Liquid poured from a glass laboratory bottle must leave cleanly on any side, and the last drop must run back in. Design the removable ring round the mouth that does this.

Datum is the flat glass rim, heights measured down. The neck has a retaining lip 72.8 mm across at the top, its outer edge rounded 0.5 mm. From about 1.3 mm down, the lip's side curves and slopes in to about 71 mm across at 4.2 mm. Below it, from about 4.2 to 6.1 mm, is a round groove with a 71 mm floor. A ledge 76 mm across lies at 6.1 mm.

A screw cap passes over the ring. Once fitted, the ring must stay inside 77.4 mm diameter and less than 2.4 mm above the rim.

It goes on by hand with under 100 N, comes off without tools for washing, and must not let liquid behind it at 65 °C. It stays on the neck in steam at 121 °C and meets ethanol and dilute bleach. Yearly need: 100,000.

The ring must flex over a rigid lip and bear steam, so it is injection-moulded in medical PP.

- **Catch:** four lugs of 10 degrees reach 0.8 mm a side under the lip, with a ramp below to lead them on. Heated to 121 °C, PP grows about 0.53 mm a side here, so they still hold. The 1 mm band between them has a 74 mm bore, clear of the lip, and can bend as they pass.
- **Grip:** the top of the bore is 72.2 mm, stretched 0.3 mm a side. At 65 °C about 0.06 mm remains, so this needs a test with aged rings.
- **Pouring face:** it starts 0.1 mm below the rim and rises 1 mm to a 0.3 mm edge that cuts the stream. The slope returns the last drop.
- **Size:** 76.2 mm as moulded, about 77 mm when stretched, so the cap passes.

Side jaws form the V-shaped waist. The gate sits on the lower face, away from the edge. Push-on force is estimated at 61 N, still to be tested.

CAD program (FreeCAD, mm):

```python
"""Pouring ring as moulded, z up from its lower edge.

RIM_Z and RING_Z are heights above the foot of the bottle; RING_Z is 0.1 above the ledge.
With the ring down on the ledge, the glass rim is at z = 6.1.
"""

import math

import FreeCAD as App
import Part
from FreeCAD import Vector

RIM_Z = 217
RIM_R = 36.4
RING_Z, RING_H, RING_R, RING_EDGE = 211, 7, 38.1, 0.3
BAND_R, BAND_H, WAIST_R, WAIST_Z = 38, 4.3, 36.7, 5.4
RING_GRIP, GRIP_Z, GRIP_BLEND = 0.3, 4.9, 3  # the top of its bore is stretched over the glass and stays tight to 75 C
RING_BORE_R, RAMP_Z = 37, 3.4  # below that it stands clear, so that the band can flex while the lugs pass
LUGS, LUG_ARC, CATCH, LEAD_IN, LUG_Z = 4, 10, 0.8, 1.5, 1.8  # snap lugs; the catch is more than the 0.63 that the ring grows by 140 C

ORIGIN, AXIS = Vector(0, 0, 0), Vector(0, 0, 1)


def rounded(corners):
    """A face from (r, z) corners; a third number rounds that corner."""
    points = [Vector(c[0], 0, c[1]) for c in corners]
    bends = []  # start, middle and end of each corner
    for i, (r, z, *radius) in enumerate(corners):
        corner = points[i]
        if radius:
            back = (points[i - 1] - corner).normalize()
            ahead = (points[(i + 1) % len(points)] - corner).normalize()
            half = back.getAngle(ahead) / 2
            reach = radius[0] / math.tan(half)
            depth = radius[0] / math.sin(half) - radius[0]
            bends.append((corner + back * reach, corner + (back + ahead).normalize() * depth, corner + ahead * reach))
        else:
            bends.append((corner, corner, corner))
    edges = []
    for i, (start, middle, end) in enumerate(bends):
        edges.append(Part.LineSegment(bends[i - 1][2], start).toShape())
        if len(corners[i]) > 2:
            edges.append(Part.Arc(start, middle, end).toShape())
    return Part.Face(Part.Wire(edges))


grip_r, lug_r = RIM_R - RING_GRIP, RIM_R - CATCH
lug = rounded([
    (RIM_R, 0), (RING_BORE_R, 0), (RING_BORE_R, RAMP_Z), (lug_r, LUG_Z), (lug_r, LEAD_IN),
]).revolve(ORIGIN, AXIS, LUG_ARC)
ring = rounded([
    (RING_BORE_R, 0), (BAND_R, 0, 0.3), (BAND_R, BAND_H, 0.4), (WAIST_R, WAIST_Z, 0.3),
    (RING_R, RING_H - RING_EDGE), (RING_R, RING_H), (RING_R - RING_EDGE, RING_H),  # pouring edge
    (grip_r, RIM_Z - RING_Z), (grip_r, GRIP_Z, GRIP_BLEND), (RING_BORE_R, RAMP_Z),  # dished top, which ends 0.1 below the rim once the ring is down on the ledge, and the grip
]).revolve(ORIGIN, AXIS, 360)
lugs = [lug.rotated(ORIGIN, AXIS, i * 360 / LUGS - LUG_ARC / 2) for i in range(LUGS)]

result = ring.multiFuse(lugs).removeSplitter()
Part.show(result)
```
